- Job: strengthen one of the two hooks by which a timber grapple's frame hangs on a front loader's 40 mm carrier bar.
- Datum: the bar's centre.
- The hook is part of a 15 mm S355 end plate. Its notch is 42 mm wide and open below. Its finger lies on the loader side, ends 20 mm below the datum and has its outer face 56 mm behind it. The hook's top edge is 67 mm above.
- The part lies flat on the end plate's inner face. The frame's upright butt plate has its rear face 108 mm in front of the datum and its top edge 52 mm above it.
- Load: the bar pulls the finger toward the loader with 46 kN.
- Outdoors, in mud and rain.
- 600 a year.

The weakest place is above the notch, where the hook is 46 mm deep. The bar's pull acts 44 mm below the middle of that section, so it bends it with 46 × 44 = 2,020 N·m and also stretches it. The notch curves at a radius of only 21 mm, which raises the stress at its edge to about 1.5 times that of a straight beam. The 15 mm end plate alone would see about 665 MPa there and yield.

A 20 mm doubler makes the hook 35 mm thick and brings this down to about 285 MPa, below the 345 MPa at which S355 of this thickness yields. It is laser-cut from S355, which welds well to its neighbours, and needs no bending.

The outline repeats the notch and finger, so the bar bears on both plates. Toward the frame it runs on to the butt plate and meets it over a height of about 175 mm. The pull therefore has a direct weld into the frame and does not all pass through the end plate. The frame is galvanised as a whole after welding.

Welded all round, the doubler covers about 180 cm² of the end plate. Without a vent, moisture trapped between the plates could burst the weld in the zinc bath. A 10 mm hole therefore runs right through the doubler, 80 mm in front of the datum and 40 mm below, where the hook is deep and little stressed. It is stopped with sealant after the dip.

The part in build123d (millimetres):

```python
"""Hook doubler. Welded inside the end plate and to the back of the butt plate.

x runs toward the loader and y up; the carrier bar's centre is at (1050, 440).
"""

from math import acos, degrees, radians, tan
from build123d import *

SHEET = 8
PLATE_R = 30
EURO_HOOK, EURO_HOOK_D = (1050, 440), 42  # ISO 23206: 40 mm carrier bar
EURO_FINGER, EURO_HOOK_T = 20, 20  # the hook reaches below the bar's centre, and is doubled inside the end plate
VENT, VENT_D = (970, 400), 10  # vents the gap between the plates in the zinc bath; sealed after the dip
BEAM_TOP = 500
WALL_FRONT = 934
WALL_BACK = WALL_FRONT + SHEET
CRANK_Z, CRANK = 298, 45  # below the hook, the end plate steps in at this height and angle
CUT = Mode.SUBTRACT


def outline(*nodes):
    """A sketch through sharp corners (x, y), rounded corners (x, y, r) and eyes (x, y, 0, r) that the edge runs round, taken anticlockwise."""
    nodes, runs, turns = [(*n, 0, 0)[:4] for n in nodes], [], []
    for a, b in zip(nodes, nodes[1:] + nodes):
        way = Vector(b[:2]) - Vector(a[:2])
        out = way.normalized().rotate(Axis.Z, -degrees(acos((a[3] - b[3]) / way.length)))
        runs.append((Vector(a[:2]) + out * a[3], Vector(b[:2]) + out * b[3]))
    for node, (p, q), (u, v) in zip(nodes, runs[-1:] + runs, runs):
        before, after = (q - p).normalized(), (v - u).normalized()
        back = setback(node[2], before.get_angle(after))
        turns.append((q - before * back, u + after * back, before))
    with BuildSketch() as sketch:
        with BuildLine():
            for (start, end, way), following in zip(turns, turns[1:] + turns):
                if (end - start).length > 1e-6:
                    TangentArc(start, end, tangent=way)
                Line(end, following[0])
        make_face()
    return sketch.sketch


def setback(radius, angle):
    return radius * tan(radians(abs(angle)) / 2)


CRANK_IN = setback(PLATE_R, CRANK)
END_BACK = 949
END_TOP = BEAM_TOP + 7
END_KNEE = CRANK_Z + CRANK_IN


def euro_hook(*front):
    """The hook over the loader's carrier bar; the corners in front close its outline."""
    y, z = EURO_HOOK
    tip = z - EURO_FINGER
    shape = outline((END_BACK, END_KNEE + 6), (1022, 372, 40), (y - EURO_HOOK_D / 2, tip), (y + 56, tip, 8), (y + 56, END_TOP, 60), *front)
    with BuildSketch() as sketch:
        add(shape)
        with Locations((y, (z + tip) / 2)):
            SlotCenterToCenter(EURO_FINGER, EURO_HOOK_D, rotation=90, mode=CUT)
    return sketch.sketch


with BuildPart() as piece:
    extrude(euro_hook((WALL_BACK, END_TOP), (WALL_BACK, END_KNEE + 6)), EURO_HOOK_T)
    with BuildSketch():
        with Locations(VENT):
            Circle(VENT_D / 2)
    extrude(amount=EURO_HOOK_T, mode=CUT)

result = piece.part
```
